While a circuit breaker's closing spring is wound by hand, a holding pawl keeps the ratchet from running back between pulls, and this part is that pawl's pivot. It stands in an 8 mm hole in a steel plate 4.8 mm thick, with 25 mm free behind the plate. The pawl has a 10 mm bore, is 7.9 mm thick but may come 0.8 mm thicker, and must swing freely by 10° with its rear face 3.2 mm in front of the plate, level with the ratchet. The spring's 30 N m, held 48.3 mm from the wheel's centre, loads the pivot with 30 / 0.0483 = 620 N, and the wheel also drops back on the pawl after each closing stroke; 1,500 pivots are needed a year, for damp air under a hood.

The pivot is held at one end only, so the pawl's force tries to tip it: 620 N × 7.2 mm = 4.5 N m at the plate. A collar 18 mm across takes this moment on the plate's face and adds only about 4.5 N m / 9 mm = 0.5 kN of pull to the M8 thread behind. Without the collar, the thread itself would bend.

The collar is 3 mm high, which sets the pawl at its level with 0.2 mm of play. The journal, 9.95 mm across and 9.3 mm long, takes the pawl and a shim up to 1 mm thick; a thinner shim makes up for thicker plate. An E-clip in an 8 mm groove holds both. The groove lies beyond the pawl, where there is no bending. At the collar the stress is 620 N × 4.2 mm / 97 mm³ = 27 MPa, which leaves a reserve for the wheel's blows.

It is turned from 42CrMo4 bar, bought quenched and tempered.

The model, in build123d:

```python
"""Pawl stud."""

from build123d import *

PL8 = 7.94
RUN = 0.05
SHIM_T = 1
BUSH_FLANGE = 3
PIN_D = 10
PLATE_GAP = 100
END_PLAY = 0.2
SHOULDERS = (BUSH_FLANGE + END_PLAY, PLATE_GAP - BUSH_FLANGE - END_PLAY)
RATCHET_LAYER = SHOULDERS[0]
DETENT_CLIP = RATCHET_LAYER + PL8 + END_PLAY + SHIM_T
LOCK_THREAD = 17


def outline(*points):
    """A polygon; a third number on a point rounds that corner."""
    flat = [(p.X, p.Y) if isinstance(p, Vector) else p for p in points]
    if sum(p[0] * q[1] - q[0] * p[1] for p, q in zip(flat, flat[1:] + flat[:1])) < 0:
        flat.reverse()
    with BuildSketch() as sketch:
        Polygon(*[p[:2] for p in flat], align=None)
        for p in flat:
            if len(p) == 3:
                fillet(sketch.vertices().sort_by_distance((p[0], p[1], 0))[0], p[2])
    return sketch.sketch


def turn(*points, mode=Mode.ADD):
    """Revolves a profile of (radius, z) into the open part."""
    revolve(Plane.XZ * outline(*points), Axis.Z, mode=mode)


def steps(z, *runs, edge=0.5):
    """Turns a stepped shaft from z through runs of (diameter, z at its end), with chamfered ends."""
    points = []
    for d, end in runs:
        points += [(d / 2, z), (d / 2, end)]
        z = end
    (r0, z0), (r1, z1) = points[0], points[-1]
    turn((0, z0), (r0 - edge, z0), (r0, z0 + edge), *points[1:-1], (r1, z1 - edge), (r1 - edge, z1), (0, z1))


def clip_end(z):
    """The runs that end a pin from z on, with a groove for an E-clip 8."""
    return (8, z + 1.05), (PIN_D - RUN, z + 2.6)


shoulder = RATCHET_LAYER - END_PLAY
groove = DETENT_CLIP

with BuildPart() as stud:
    steps(-LOCK_THREAD, (8, 0), (18, shoulder), (PIN_D - RUN, groove), *clip_end(groove))

result = stud.part
```
